Design one finger for a two-jaw gripper that holds wheel hubs by a spigot; all are alike, 240 a year. Let z rise from the jaw's top face and x run outward from the gripper's centreline, with the jaws shut.

The jaw's top is 18 mm wide, from x = 4 to 62, with M5 threads at x = 38 and 54. It opens outward by 6.5 mm. The spigot stands on the centreline, along z. It is 20 to 23 mm in diameter, may be rough or oily, and should be gripped around z = 72. An equal finger faces yours and must not touch it.

Each jaw presses with 560 N. Along the spigot, the pair must hold at least twice the weight of a 16 kg hub, to allow for acceleration.

The finger is an L: a foot 13 mm thick on the jaw, a column at its inner end, and a thicker pad from z = 60 to 84. All of it is 24 mm wide.

The pad has a right-angled prism along z, with its point 12 mm from the centreline. Shut, two prisms centre 24 / √2 = 17 mm; fully open, 26 mm, so the spigots fit with room to enter. The pads stay 2 mm apart when shut.

Each flank presses with 560 / (2 cos 45°) = 396 N. Four of them at a friction of 0.25 hold about 400 N, against a weight of 157. Six cross grooves give the flanks teeth for rough or oily spigots, and the prism is hardened.

Milled from tempered 42CrMo4, the 11 mm column sees 560 x 53 / 484 = 61 MPa at its foot. The two M5 heads are counterbored.

The part in build123d (millimetres):

```python
"""Finger."""

import math
from typing import NamedTuple
from build123d import *

PITCH = {3: 0.5, 4: 0.7, 5: 0.8, 6: 1, 8: 1.25, 10: 1.5, 12: 1.75, 16: 2}
CLEAR = {3: 3.4, 4: 4.5, 5: 5.5, 6: 6.6, 8: 9, 10: 11, 12: 13.5, 16: 17.5}
COUNTERBORE = {3: 6.5, 4: 8, 5: 10, 6: 11, 8: 15, 10: 18, 12: 20, 16: 26}
JAW_Z = 46
JAW_TOP = 60.3
FINGER_SCREWS = (38, 54)
FINGER = [(9, 0), (62, 0), (62, 13), (20, 13, 6), (20, 48, 4), (23, 51), (23, 84, 4), (1, 84, 4), (1, 64), (6, 60, 4), (6, 51), (9, 48, 4)]
FINGER_W, PAD_Z = 24, (60, 84)
VEE_X, VEE_R = 12, 3.5  # a right-angled prism along each pad centres round work of 17 to 26
TEETH_Z, TEETH_GAP, TEETH_DEEP, TEETH_CUTTER = range(63, 79, 3), 2, 1.2, 22  # grooves across the prism's flanks


def sin(degrees):
    return math.sin(math.radians(degrees))


def facing(way, x=0, y=0, z=0):
    """A plane through x, y, z whose normal points that way."""
    normal = {"X": (1, 0, 0), "Y": (0, 1, 0), "Z": (0, 0, 1)}[way[1]]
    return Plane((x, y, z), (0, 1, 0) if way[1] == "X" else (1, 0, 0), Vector(normal) * (1 if way[0] == "+" else -1))


def outline(points, plane=Plane.XY, rounded=0):
    """A closed sketch through points. A point with a third number has a corner of that radius."""
    with BuildSketch() as sketch:
        with BuildLine():
            Polyline(*[p[:2] for p in points], close=True)
        make_face()
        for p in points:
            if radius := p[2] if len(p) > 2 else rounded:
                fillet(sketch.vertices().sort_by_distance((*p[:2], 0))[0], radius)
    return plane * sketch.sketch


def turned(profile, plane=Plane.XY, mode=Mode.ADD):
    """Revolves a profile of (radius, height) about the plane's normal."""
    half = Plane(plane.origin, plane.x_dir, -plane.y_dir)
    return revolve(outline(profile, half), Axis(plane.origin, plane.z_dir), mode=mode)


def tube(bore, od, low, high):
    return [(bore / 2, low), (od / 2, low), (od / 2, high), (bore / 2, high)]


class Holes(NamedTuple):
    face: Plane  # its normal points out of the metal
    at: list
    d: float
    depth: float
    pitch: float = 0  # of a thread
    through: bool = False
    head: tuple = ()  # counterbore: diameter and depth
    sink: float = 0  # countersink's diameter
    reamed: bool = False

    def places(self, below=0):
        """Where each screw sits."""
        return [self.face.location * Pos(u, v, -below - (self.head[1] if self.head else 0)) for u, v in self.at]

    def pilot(self):
        """Diameter and depth of what is drilled first."""
        if not self.pitch:
            return self.d, self.depth
        return math.ceil(round((self.d - self.pitch) * 10, 3)) / 10, self.depth + (0 if self.through else 3 * self.pitch)


def tapped(face, at, m, depth, through=False):
    return Holes(face, at, m, depth, PITCH[m], through)


def passing(face, at, m, depth, sunk=0):
    return Holes(face, at, CLEAR[m], depth, through=True, head=(COUNTERBORE[m], sunk) if sunk else ())


def drill(*patterns):
    """Cuts patterns of holes in the part that is being built."""
    bits = []
    for h in patterns:
        r, (pilot, deep) = h.d / 2, h.pilot()
        profile = [(0, -deep), (pilot / 2, -deep), (pilot / 2, -h.depth), (r, -h.depth)] if deep > h.depth else [(0, -h.depth), (r, -h.depth)]
        if h.head:
            profile += [(r, -h.head[1]), (h.head[0] / 2, -h.head[1]), (h.head[0] / 2, 0)]
        else:
            profile += [(r, r - h.sink / 2), (h.sink / 2, 0)] if h.sink else [(r, 0)]
        bit = Solid.revolve(outline([*profile, (0, 0)], Plane.XZ).face(), 360, Axis.Z)
        bits += [bit.moved(h.face.location * Pos(u, v)) for u, v in h.at]
    add(bits, mode=Mode.SUBTRACT)


JAW_TAPS = tapped(facing("+Z", z=JAW_TOP), [(x, 0) for x in FINGER_SCREWS], 5, JAW_TOP - JAW_Z, through=True)
FINGER_HOLES = passing(facing("+Z", z=FINGER[2][1]), JAW_TAPS.at, 5, FINGER[2][1], 5.5)
TEETH_X = VEE_X - (TEETH_CUTTER / 2 - TEETH_DEEP) / sin(45)


def finger_outline():
    return outline(FINGER, facing("-Y", y=-FINGER_W / 2))


def finger_vee():
    return outline([(-VEE_X, -2 * VEE_X), (VEE_X, 0, VEE_R), (-VEE_X, 2 * VEE_X)], Plane.XY.offset(PAD_Z[0]))


with BuildPart() as finger:
    extrude(finger_outline(), FINGER_W, dir=(0, 1, 0))
    extrude(finger_vee(), PAD_Z[1] - PAD_Z[0], dir=(0, 0, 1), mode=Mode.SUBTRACT)
    for z in TEETH_Z:
        turned(tube(0, TEETH_CUTTER, z, z + TEETH_GAP), facing("+Z", TEETH_X), Mode.SUBTRACT)
    drill(FINGER_HOLES)

result = finger.part
```
